This plate closes the underside of a robot's frame corner and ties two tubes together at right angles. Take the wheel's steering axis as the datum, with X and Y along the tubes. The tubes are 25.4 mm wide, with outer faces at x = -66.7 and y = -66.7. Seven #10-32 socket screws come up from below, heads 7.9 mm across and 4.8 mm high, in two rows at x = -54.0 and y = -54.0. Along each row they stand at -54.0 (shared), 47.6, 73.0 and 98.4. The tubes also have holes at 60.3 and 85.7 that teams may want.

The wheel sweeps a radius of 53.5 mm through the plate's level. The tubes' undersides are 45.2 mm above the floor, and the screw heads must stay 30 mm clear of it. When the robot lands on this wheel, the heads pull up on the plate with 97 N each. We need 1,500 a year, for indoor use.

The plate is flat and every feature goes straight through, so it is cut from 7075-T6 sheet and tumbled. At 5 mm thick it puts the screw heads 35.4 mm above the floor.

The outline is an L with arms as wide as the tubes, ending at 103.0 mm. A round relief of 56.5 mm radius leaves 3 mm to the sweeping wheel. It also makes the narrowest place, 66.7 - 56.5 = 10.2 mm, beside the wheel and away from the screws.

There are eleven holes: the seven in use and four at the spare positions. They are 5.5 mm for a 4.83 mm screw, which leaves room for errors in the tubes' drilling. A landing adds 97 N over about 25 mm² under each head, or 4 MPa. The outer corner has a 6 mm radius and the arm ends 9.5 mm, so no sharp corner points out of the frame.

The part in CadQuery (millimetres):

```python
"""Lower plate."""

from math import hypot
import cadquery as cq

INCH = 25.4
RAIL_W = INCH
HOLE_PITCH = INCH / 2
ROW_HOLES = 13
EDGE = 2.625 * INCH  # steering axis to the outer edges
INSIDE = EDGE - RAIL_W
ROW = EDGE - RAIL_W / 2
LEG_END = (ROW_HOLES - 1) * HOLE_PITCH - ROW + 4.6
CORNER_R = 6
LEG_END_R = 9.5


def rail_holes(numbers):
    """The same holes in both rows, counted from the corner."""
    steps = [n * HOLE_PITCH - ROW for n in numbers]
    return sorted({place for s in steps for place in ((s, -ROW), (-ROW, s))})


LOWER_HOLES = rail_holes((0, 8, 9, 10, 11, 12))
LOWER_T = 5
SWEEP_R = 56.5  # the lower plate's relief for the wheel
LOWER_HOLE_D = 5.5

plate = (
    cq.Workplane("XY")
    .polyline([(-EDGE, -EDGE), (LEG_END, -EDGE), (LEG_END, -INSIDE), (-INSIDE, -INSIDE),
               (-INSIDE, LEG_END), (-EDGE, LEG_END)])
    .close()
    .extrude(LOWER_T)
)
plate = plate.edges("|Z and (>X or >Y)").fillet(LEG_END_R)
plate = plate.edges("|Z and <X and <Y").fillet(CORNER_R)

plate = plate.cut(cq.Workplane("XY").circle(SWEEP_R).extrude(LOWER_T))
plate = (
    plate.edges("|Z")
    .filter(lambda e: abs(hypot(e.Center().x, e.Center().y) - SWEEP_R) < 0.01)
    .fillet(CORNER_R)
)

result = (
    plate.faces(">Z")
    .workplane(origin=(0, 0, 0))
    .pushPoints(LOWER_HOLES)
    .hole(LOWER_HOLE_D)
)
```
